Foot of a keg-handling robot, 2,000 a year, on a wet floor. Datum: column axis and floor plate; x forward, z up.

- Floor plate: M20 threads at (205, ±280), (240, ±215), (−270, ±280), (−302, ±220); 20 mm pins, 14 high, at (290, 215) and (−365, −215), positions ±0.3.
- Four fork bars, 80 mm wide, lie on the feet at z = 35, on both sides at x = 290 and x = −356. Each is held by two M16 screws, at 260 and 292 mm from the centre line. They lift robot and floor plate, about 1.7 t.
- On top at z = 200: a gearbox hub, 350 mm across, twelve M16 threads on a 270 mm circle. It passes 12.3 kN m of twist at peak and at least 20.7 kN m of tilt: 14.7 from the shoulder's drive and 6.0 from its balancer springs. A 10 mm dowel at (67.5, −116.9) clocks it, and its old grease comes out through an 8 mm port at (26, −147.7).
- A 90 mm cable pipe with an O-ring enters the centre from below. Cables leave through a 330 × 176 mm panel at x = −470.
- A stop bar, 50 mm radially and 44 wide, stands upright on a 20 mm pin at x = −365, z = 142. It tips 27° each way and loads its pocket with 8.1 kN m.
- The turret sweeps everything above z = 250 out to 376 mm. The gearbox's case turns with it and reaches down to z = 216 at 245 mm radius and to z = 205 at 201 mm.
- Tooling cost must stay low.

Feet, cable room, gearbox seat and stop pocket belong in one stiff piece. Ductile iron in sand gives that shape with cheap patterns, and takes the stop's blow better than grey iron.

The base is a box, open below, with walls of about 17 mm and drafted sides. The cables turn inside it toward the rear window. The hub sits in a 3 mm deep recess that centres it. Under it the roof is 30 mm thick, for twelve M16 screws from below. At about 100 kN each and 0.12 friction they hold 12 × 100 × 0.12 × 0.135 = 19 kN m, above the 12.3 kN m peak. The tilt pulls at the hardest-loaded screw with 4 × 20.7 / (12 × 0.27) = 26 kN, well under its 100.

One floor pin enters a round hole. The other enters a slot, 22 × 20.02 mm, that points at the first, so the pins' spacing may vary while the heading stays fixed.

The stop's pocket flares at 27°, and its walls catch the bar on either side. The pipe's bore starts with a 15° cone, 4 mm long, so the O-ring is not cut. Only the underside, the seats and the holes are machined.

CAD program (FreeCAD, mm):

```python
"""Base."""

import math
import FreeCAD as App
import Part
from FreeCAD import Vector

STOCK = 3  # machining allowance of the castings
LEAD = 1  # lead-in chamfer
EASY = 0.02  # play of a floor pin across its slot
PITCH = {4: 0.7, 5: 0.8, 6: 1, 8: 1.25, 10: 1.5, 12: 1.75, 16: 2, 20: 2.5, 33: 2}
CLEAR = {4: 4.5, 5: 5.5, 6: 6.6, 8: 9, 10: 11, 12: 13.5, 16: 17.5, 20: 24}
DOWEL, DOWEL_GRIP = (10, 20), 0.02  # a diamond pin beside a pilot; its round half is pressed into a P7 hole, and the closed joint shuts it in


def ring(count, circle, start=0.0, centre=(0, 0)):
    """Points spaced evenly on a bolt circle."""
    return [polar(circle / 2, start + 360 * k / count, centre) for k in range(count)]


def polar(radius, angle, centre=(0, 0)):
    return centre[0] + radius * math.cos(math.radians(angle)), centre[1] + radius * math.sin(math.radians(angle))


def grid(xs, ys):
    return [(x, y) for x in xs for y in ys]


def both(half):
    """An outline that is symmetric about its first axis."""
    return half + [(x, -y, *r) for x, y, *r in reversed(half)]


def at(origin, normal, x_dir=None):
    """The placement at origin that looks along a named axis."""
    z_dir = [0, 0, 0]
    z_dir["XYZ".index(normal[1])] = int(normal[0] + "1")
    x = Vector(*(x_dir or ((0, 1, 0) if normal[1] == "X" else (1, 0, 0)))).normalize()
    z = Vector(*z_dir)
    return App.Placement(Vector(*origin), App.Rotation(x, z.cross(x), z, "ZXY"))


def level(z):
    return at((0, 0, z), "+Z")


def across(x, z=0):
    """A cross section at x: its coordinates are y and z."""
    return at((x, 0, z), "+X")


J1_REDUCER = {
    "pilot": 410,
    "hub": 350,
    "hub_bolt": (4, 16, 270, 16),  # count in each of three groups, thread, circle, degrees apart
    "dowel_circle": 270,  # the pilot centres the hub, and one diamond pin between two groups clocks it
}
HUB_RECESS = 3
J1_PORTS = ring(3, 300, 80)
J1_PORT_D = 8
BASE_FOOT = both([(330, 280, 8), (290, 320, 8), (-370, 320, 8), (-400, 290, 8)])
BASE_WALL = both([(334, 172, 8), (238, 152, 25), (132, 247, 25), (142, 324, 8), (-222, 324, 8), (-212, 238, 25), (-310, 158, 8)])
BASE_SKIRT = both([(324, 160, 8), (234, 143, 30), (123, 244, 30), (132, 315, 8), (-212, 315, 8), (-203, 234, 30), (-324, 136, 8)])
BASE_ROOM = both([(317, 153, 10), (230, 135, 25), (114, 240, 25), (122, 306, 10), (-202, 306, 10), (-195, 230, 25), (-300, 142, 10)])
FOOT_Z, WALL_Z, HOOD_Z, BASE_Z = 35, 145, 196, 200
BASE_BOLTS = both([(205, 280), (240, 215), (-270, 280), (-302, 220)])
BASE_BOLT_Z = 32
BASE_PINS, BASE_PIN, BASE_PIN_OUT = [(290, 215), (-365, -215)], (20, 40), 14  # they put the base back in its taught place
BASE_SLOT = (BASE_PIN[0] + 2, BASE_PIN[0] + EASY)  # the first pin stands in a hole, the second in a slot that points at it: length, width
PANEL_X, PANEL_Z = -470, 98
PANEL_SCREWS = grid((-152, 0, 152), (-78, 78))
FORK_X = (290, -356)
FORK_SCREWS_Y = (260, 292)
PIPE = (90, 80, 220)
PIPE_LEAD = (15, 4)  # the cone that takes the pipe's O-ring into the base, to ISO 3601-2, its edges dressed round: degrees, length
PIPE_SCREWS = ring(4, 108, 45)
ROOF_Z = 170
STOP = (50, 44, 195)  # thickness, width, length from its pin
STOP_X, STOP_Z, STOP_PIN, STOP_SWING = -365, 142, (20, 90), 27


def outline(corners, inset=0):
    """A wire through corners (x, y) or (x, y, radius), moved inwards by inset."""
    turn = sum(a[0] * b[1] - b[0] * a[1] for a, b in zip(corners, corners[1:] + corners[:1]))
    corners = corners if turn > 0 else corners[::-1]
    points = [Vector(c[0], c[1], 0) for c in corners]
    bends = []
    for i, (_, _, *radius) in enumerate(corners):
        a = (points[i] - points[i - 1]).normalize()
        b = (points[(i + 1) % len(points)] - points[i]).normalize()
        cross, dot = a.x * b.y - a.y * b.x, a.dot(b)
        inwards = Vector(-a.y - b.y, a.x + b.x, 0) * (1 / (1 + dot))
        corner = points[i] + inwards * inset
        if radius and radius[0]:
            side = 1 if cross > 0 else -1
            r = radius[0] - side * inset
            reach = r * abs(cross) / (1 + dot)
            centre = corner + inwards * (side * r)
            middle = centre + (corner - centre).normalize() * r
            bends.append([corner - a * reach, middle, corner + b * reach])
        else:
            bends.append([corner])
    edges = []
    for i, bend in enumerate(bends):
        edges.append(Part.LineSegment(bends[i - 1][-1], bend[0]).toShape())
        if len(bend) == 3:
            edges.append(Part.Arc(*bend).toShape())
    return Part.Wire(edges)


def box(width, height, radius=0, centre=(0, 0)):
    return [(centre[0] + i * width / 2, centre[1] + j * height / 2, radius) for i, j in ((1, 1), (-1, 1), (-1, -1), (1, -1))]


def repeated(plane, points, feature):
    """A feature at each of the points on a plane."""
    return [feature.transformed((plane * App.Placement(Vector(x, y, 0), App.Rotation())).toMatrix()) for x, y in points]


def slab(plane, corners, length, edge=0, draft=0):
    """Extrudes an outline; edge rounds the far face's rim, and without draft the near one's too."""
    if draft:
        far = outline(corners, length * math.tan(math.radians(draft))).translated(Vector(0, 0, length))
        feature = Part.makeLoft([outline(corners), far], True, True)
    else:
        feature = Part.Face(outline(corners)).extrude(Vector(0, 0, length))
    if edge:
        ends = [length] if draft else [0, length]
        rims = [e for e in feature.Edges if any(abs(e.CenterOfMass.z - z) < 0.001 for z in ends)]
        feature = feature.makeFillet(edge, rims)
    return feature.transformed(plane.toMatrix())


def turned(plane, profile):
    """Revolves a profile of (diameter, z) or (diameter, z, radius) about the plane's normal."""
    wire = outline([(d / 2, *rest) for d, *rest in profile])
    wire.rotate(Vector(0, 0, 0), Vector(1, 0, 0), 90)
    feature = Part.Face(wire).revolve(Vector(0, 0, 0), Vector(0, 0, 1), 360)
    return feature.transformed(plane.toMatrix())


def blend(piece, feature, radius):
    """Fuses a feature to the piece and fillets the corners where they meet."""
    whole = piece.fuse(feature).removeSplitter()
    old = Part.makeCompound([e for e in piece.Edges + feature.Edges if not e.Degenerated])
    corners = []
    for e in whole.Edges:
        if e.Degenerated:
            continue
        first, last = e.ParameterRange
        point = Part.Vertex(e.valueAt(first + 0.4 * (last - first)))
        if old.distToShape(point)[0] > 0.001:
            corners.append(e)
    return whole.makeFillet(radius, corners)


def drill(plane, points, d, depth, tapped=False, drilled=0):
    """Drilled holes; the plane looks out of the metal.

    drilled is the depth of the tap drill, where it runs on into a cavity or through.
    """
    drill_d = round(d - PITCH[d] + 0.01, 1) if tapped else d
    deep = drilled or depth + (3 * PITCH[d] if tapped else 0)
    tip = 0.3 * drill_d
    thread = [(d, 1), (d, -depth), (drill_d, -depth)] if tapped else [(drill_d, 1)]
    tool = turned(level(0), [(0, 1), *thread, (drill_d, -deep), (0, -deep - tip)])
    return repeated(plane, points, tool)


def machine(plane, d, depth=0, points=((0, 0),), lead=0):
    """A milled round face or bore; the plane is its floor and looks toward the cutter.

    depth is that of the finished wall; 0 for an open face.
    """
    top = depth + STOCK + 1
    wall = [(d, depth - lead), (d + 2 * lead, depth), (d + 2 * lead, top)] if lead else [(d, top)]
    tool = turned(level(0), [(0, 0), (d, 0), *wall, (0, top)])
    return repeated(plane, points, tool)


def hub_points(unit):
    count, _, circle, step = unit["hub_bolt"]
    return [polar(circle / 2, 120 * group + step * (k - (count - 1) / 2)) for group in range(3) for k in range(count)]


def hub_dowel(face, unit):
    """The hole for a reducer's dowel in the link's face, which looks at the carrier."""
    x, y = polar(unit["dowel_circle"] / 2, 60)
    return drill(face, [(x, -y)], DOWEL[0] - DOWEL_GRIP, DOWEL[1] / 2 + 1.5)


def zero_hole(origin, normal):
    """Each axis has one on both sides of its seam. Only at zero are they parallel and take the mastering gauge's two pins."""
    return drill(at(origin, normal), [(0, 0)], 6, 11)


PANEL_FACE = at((PANEL_X, 0, PANEL_Z), "-X", (0, -1, 0))
BASE_TOP_SEATS = [*machine(level(BASE_Z + HUB_RECESS), J1_REDUCER["pilot"] + 4),
                  *machine(level(BASE_Z), J1_REDUCER["hub"], HUB_RECESS, lead=LEAD),
                  *machine(level(ROOF_Z - STOCK - 1), PIPE[0], BASE_Z - ROOF_Z + STOCK + 1),
                  *machine(level(BASE_BOLT_Z), 40, points=BASE_BOLTS)]
BASE_ROOF = at((0, 0, ROOF_Z), "-Z")
STOP_FACE = at((STOP_X - STOP_PIN[1] / 2, 0, STOP_Z), "-X")
FRONT_PADS = [(318, -95), (318, 95)]
BASE_ROOF_SEATS = machine(BASE_ROOF, 304)
PIPE_MOUTH = PIPE[0] + 2 * PIPE_LEAD[1] * math.tan(math.radians(PIPE_LEAD[0]))
SLOT_FLOOR = at((*BASE_PINS[1], BASE_PIN_OUT + 2), "-Z", (BASE_PINS[0][0] - BASE_PINS[1][0], BASE_PINS[0][1] - BASE_PINS[1][1], 0))
BASE_DOWEL = hub_dowel(level(BASE_Z), J1_REDUCER)
J1_DRAIN = at((J1_PORTS[0][0], -248, BASE_Z - 14), "-Y")
BASE_HOLES = [*drill(level(BASE_BOLT_Z), BASE_BOLTS, CLEAR[20], BASE_BOLT_Z + 1),
              *drill(level(BASE_Z + 2 * STOCK), hub_points(J1_REDUCER), CLEAR[16], BASE_Z - ROOF_Z + 3 * STOCK + 1),
              *drill(level(FOOT_Z), both(grid(FORK_X, FORK_SCREWS_Y)), 16, 29, tapped=True, drilled=FOOT_Z + STOCK + 1),
              *drill(BASE_ROOF, PIPE_SCREWS, 6, 13, tapped=True),
              *drill(PANEL_FACE, PANEL_SCREWS, 6, 11, tapped=True),
              *drill(STOP_FACE, [(0, 0)], STOP_PIN[0], STOP_PIN[1] + 2),
              *drill(at((0, 0, 0), "-Z"), [(x, -y) for x, y in BASE_PINS[:1]], BASE_PIN[0], BASE_PIN_OUT + 2),
              *BASE_DOWEL,
              *zero_hole((0, -248, BASE_Z), "-Y"),
              *drill(J1_DRAIN, [(0, 0)], 12, 18, tapped=True, drilled=102),
              *drill(level(BASE_Z), [(J1_PORTS[0][0], -J1_PORTS[0][1])], J1_PORT_D, 14)]
for way, name in ((1, "+Y"), (-1, "-Y")):
    BASE_HOLES += drill(at((-40, 324 * way, 72), name), grid((-115, 115), (-52, 52)), 12, 22, tapped=True)


def base_outside():
    bottom = level(-STOCK)
    base = slab(bottom, BASE_FOOT, FOOT_Z + STOCK, 4, draft=1.5)
    base = blend(base, slab(bottom, BASE_WALL, WALL_Z + STOCK, 4, draft=1.2), 8)
    hood = slab(bottom, both([(-150, 176, 14), (PANEL_X - 7, 176, 14)]), HOOD_Z + STOCK, 6, draft=1.2)
    base = blend(base, hood, 8)
    cone = turned(level(0), [(0, 130), (522, 130), (488, 212, 4), (424, 212, 2), (420, BASE_Z + 2 * STOCK), (0, BASE_Z + 2 * STOCK)])
    base = blend(base, cone, 8)
    # the skirt that flares from the cone to the walls
    skirt = turned(level(0), [(0, 130), (620, 130), (620, WALL_Z - 3), (510, 166, 40), (480, 204), (0, 204)])
    skirt = skirt.common(slab(level(130), BASE_SKIRT, 80, draft=1.5))
    base = base.fuse(skirt)
    pads = repeated(level(WALL_Z - 1), FRONT_PADS, slab(level(0), box(16, 48, 4), 6, 1, draft=5))
    base = base.fuse(pads).removeSplitter()
    base = base.cut(Part.makeBox(100, 1000, 500, Vector(PANEL_X - 100, -500, -100)))
    # The J1 stop's pocket
    swing = math.radians(STOP_SWING)
    flare = [(z, 2 * z * math.tan(swing) + STOP[1] / math.cos(swing)) for z in (5, HOOD_Z + 1 - STOP_Z)]
    sections = [outline(box(STOP[0] + 5 + z / 22, width, 2, (STOP_X, 0))).translated(Vector(0, 0, STOP_Z + z))
                for z, width in ((-STOP[1] / 2 - 4, STOP[1] + 8), *flare)]
    return base.cut(Part.makeLoft(sections, True, True))


def base_casting():
    base = base_outside()
    # The room for the cables, open below
    base = base.cut(slab(level(-STOCK - 1), BASE_ROOM, WALL_Z - 13, 5, draft=2))
    room = slab(level(-STOCK - 1), both([(-186, 158, 20), (PANEL_X + 22, 158, 20)]), HOOD_Z - 14, 8, draft=2)
    boss = [(y, z, r) for z, y, r in both([(-36, 44, 10), (-4, 44, 10), (42, 72, 0)])]
    room = room.cut(slab(across(STOP_FACE.Base.x, STOP_Z), boss, STOP_PIN[1], 3))
    base = base.cut(room)
    base = base.cut(turned(level(0), [(0, 100), (500, 100), (498, 134, 10), (456, 150, 10), (450, ROOF_Z - STOCK, 8), (0, ROOF_Z - STOCK)]))
    base = base.cut(Part.makeCylinder(PIPE[0] / 2 - STOCK, 70, Vector(0, 0, 150)))
    base = base.cut(slab(at((PANEL_X + 40, 0, PANEL_Z), "-X"), box(274, 134, 15), 60))
    return base.cut(slab(across(300, 24), box(52, 88, 6), 50))


def make_base():
    base = base_casting()
    base = base.cut(Part.makeBox(1200, 1000, 100, Vector(-700, -500, -100)))
    base = base.cut(BASE_TOP_SEATS + BASE_ROOF_SEATS)
    base = base.cut(turned(BASE_ROOF, [(0, 0), (PIPE_MOUTH, 0), (PIPE[0], -PIPE_LEAD[1]), (0, -PIPE_LEAD[1])]))
    length, width = BASE_SLOT
    r, s = width / 2, (length - width) / 2
    slot = Part.Wire([
        Part.LineSegment(Vector(-s, -r, 0), Vector(s, -r, 0)).toShape(),
        Part.Arc(Vector(s, -r, 0), Vector(s + r, 0, 0), Vector(s, r, 0)).toShape(),
        Part.LineSegment(Vector(s, r, 0), Vector(-s, r, 0)).toShape(),
        Part.Arc(Vector(-s, r, 0), Vector(-s - r, 0, 0), Vector(-s, -r, 0)).toShape(),
    ])
    slot = Part.Face(slot).extrude(Vector(0, 0, SLOT_FLOOR.Base.z))
    base = base.cut(slot.transformed(SLOT_FLOOR.toMatrix()))
    return base.cut(BASE_HOLES)


result = make_base()
Part.show(result)
```
